The electronics of a drone give 25 W to an aluminium plate, the floor of a flat air duct. This piece passes that heat to the air.

Measured along the duct from the fan's outlet:
- Duct: 7 mm high, 43 mm wide inside, free from 0 to 150 mm.
- Heat sources under the floor: computer, 15 W, from 6.5 to 61.5 mm; motor controller from 82 to 122 mm; radio, 3 W, from 123 to 147 mm.
- Air: 0.8 l/s from a small fan, so the way through must stay open.
- The plate may get at most 40 K warmer than the outside air.
- It is bonded to the plate, and rain comes in with the air.
- Every gram costs flight time. 1,000 a year.

First the air itself: 25 W in 0.8 l/s warms it by 26 K on its way. That leaves the fins about 14 K at the warm end.

A strip of 0.3 mm aluminium, folded to and fro, gives much surface for little mass. Twenty-four fins, 6.9 mm high and 120 mm long, have 24 x 2 x 6.9 x 120 = 40,000 mm². In such narrow channels I expect some 60 W/m²K, so the fins stand about 25 / (60 x 0.04) = 10 K above the air. The plate's warm end then comes to some 36 K, to be tested with the real fan.

A pitch of 1.8 mm leaves 1.5 mm between fins for the air. The pack is 41.7 mm wide and stands 0.1 mm clear of the duct's roof. It runs from 6 to 126 mm, over computer and controller; the radio's 3 W reach it through the plate. Every second fold lies flat on the plate and gives the adhesive its area. Alloy 3003 folds well and resists rain.

The part in FreeCAD (millimetres):

```python
"""Heat sink. Folded fins, along Y from 0, which lies 6 mm past the fan's outlet; Z = 0 is the plate.
FIN_Y counts from the aircraft's own datum, where the fan's outlet is at -46."""

import FreeCAD as App
import Part
from FreeCAD import Vector

DUCT_H = 7
FINS, FIN_T, FIN_PITCH, FIN_H, FIN_Y = 24, 0.3, 1.8, DUCT_H - 0.1, (-40, 80)

length = FIN_Y[1] - FIN_Y[0]
fins = [Part.makeBox(FIN_T, length, FIN_H, Vector(k * FIN_PITCH - FIN_T / 2, 0, 0)) for k in range(FINS)]
folds = [
    Part.makeBox(FIN_PITCH, length, FIN_T, Vector(k * FIN_PITCH, 0, 0 if k % 2 else FIN_H - FIN_T))
    for k in range(FINS - 1)
]
sink = fins[0].multiFuse(fins[1:] + folds).removeSplitter()

result = sink
Part.show(result)
```
